- A vertical ball screw passes through the foot of a lift. Grit that falls on the foot must not run down the hole into the bearing below.
- Datum: screw axis and the upper face of the foot's web.
- Foot: aluminium, web 8 mm thick, with a reamed hole of 24 mm.
- Screw: 16 mm outside diameter, turning at up to 6 rpm. It must not be touched.
- Bearing: its top lies 12 mm below the datum.
- The ball nut comes down to 29.6 mm above the datum.
- No load. Greasy, with some fibre dust; room temperature.
- The piece stays in place for the life of the machine.
- One per machine, 12 a year.

Dirt lies on the web and creeps toward the hole, so a raised collar is enough; a rubbing seal would only add drag to a slow screw.

The cap is turned from free-cutting steel bar in one chucking. Its collar is 28 mm across and stands 7 mm above the web, far below the nut's lowest point. The 17 mm bore clears the screw by 0.5 mm all round, close enough to keep most grit out.

A spigot of 24.06 mm goes into the 24 mm hole with 0.06 mm of interference, so it needs no screw or glue. It is 5 mm long: it ends inside the 8 mm web and stays clear of the bearing. A 0.5 mm chamfer starts it straight in the hole, and the collar's underside stops it at depth.

The model, in build123d:

```python
"""Dust cap."""

from build123d import *

BORE_CHAMFER = 0.5
DUST_CAP_D, DUST_CAP_H, DUST_CAP_BORE, DUST_CAP_SPIGOT, DUST_CAP_SPIGOT_L = 28, 7, 17, 24.06, 5  # keeps grit from the lower bearing


def disc(d, z0, z1, mode=Mode.ADD):
    with Locations((0, 0, (z0 + z1) / 2)):
        Cylinder(d / 2, abs(z1 - z0), mode=mode)


with BuildPart() as cap:
    disc(DUST_CAP_D, 0, DUST_CAP_H)
    disc(DUST_CAP_SPIGOT, -DUST_CAP_SPIGOT_L, 0)
    chamfer(cap.edges().sort_by(Axis.Z)[0], BORE_CHAMFER)
    Hole(DUST_CAP_BORE / 2)

result = cap.part
```
